Design the floor of a long, low steel cabinet that houses cables. It keeps out dust from below and catches dropped tools.

1. It lies on 50 mm wide cross members centred at x = ±263, ±477, ±713 and ±933 from the cabinet's middle.
2. The clear space at that height is 1,916 mm long and 280 mm wide, between end panels and posts. The frame's side tubes lie level with the cross members, their inner faces also 280 mm apart and their corners rounded to 5 mm.
3. It must drop in from above although the welded frame may be a millimetre or so out.
4. A forgotten tool of 2 kg may lie anywhere on it.
5. Nothing passes through it.
6. It stays in the frame for good. Indoor use. 100 a year.

Nothing passes through and the supports are level, so a flat rectangle is enough. It is laser-cut from DC01 sheet, 1,912 × 276 mm, which leaves 2 mm on every side for the frame's weld distortion.

At the ends a cross member closes that gap from below. Along the sides nothing does between the cross members: past the side tubes' round corners the slit is √(7² + 5²) − 5 = 3.6 mm wide, over 1.5 m on each side, and the bare sheet would let dust in there. A bead of elastic, non-sag sealant 10 mm wide therefore runs along the whole of both long edges, from the sheet onto the side tube, with about 3 mm to hold on at each side of the slit. At the posts it fills the 2 mm gap. It is laid after the powder coat and takes 3.8 m a cabinet.

The widest opening between supports is 526 − 50 = 476 mm. A 20 N tool in its middle bends a 1.5 mm sheet by less than 3 mm, even if the sheet is taken as simply supported, with about 23 MPa in the steel. Folded edges would stiffen it, but at this load they only add work.

The sheet is stitch-welded to the four cross members at ±263 and ±933 and powder coated with the frame. Short stitches keep the heat low, so that the thin sheet buckles less.

The model, in OpenSCAD:

```openscad
// Cabinet floor.

$fn = 96;

LENGTH = 1920;
WIDTH = 380;
TUBE = 50;
PANEL_T = 2;
SHEET_T = 1.5;
DOOR_GAP = 2;

LONG_TUBE_L = LENGTH - 2 * PANEL_T;
CROSS_TUBE_L = WIDTH - 2 * TUBE;

module plate(size, t) {
    linear_extrude(t)
        square(size, center = true);
}

plate([LONG_TUBE_L - 2 * DOOR_GAP, CROSS_TUBE_L - 2 * DOOR_GAP], SHEET_T);  // after the powder coat, sealant closes the gaps along its long edges
```
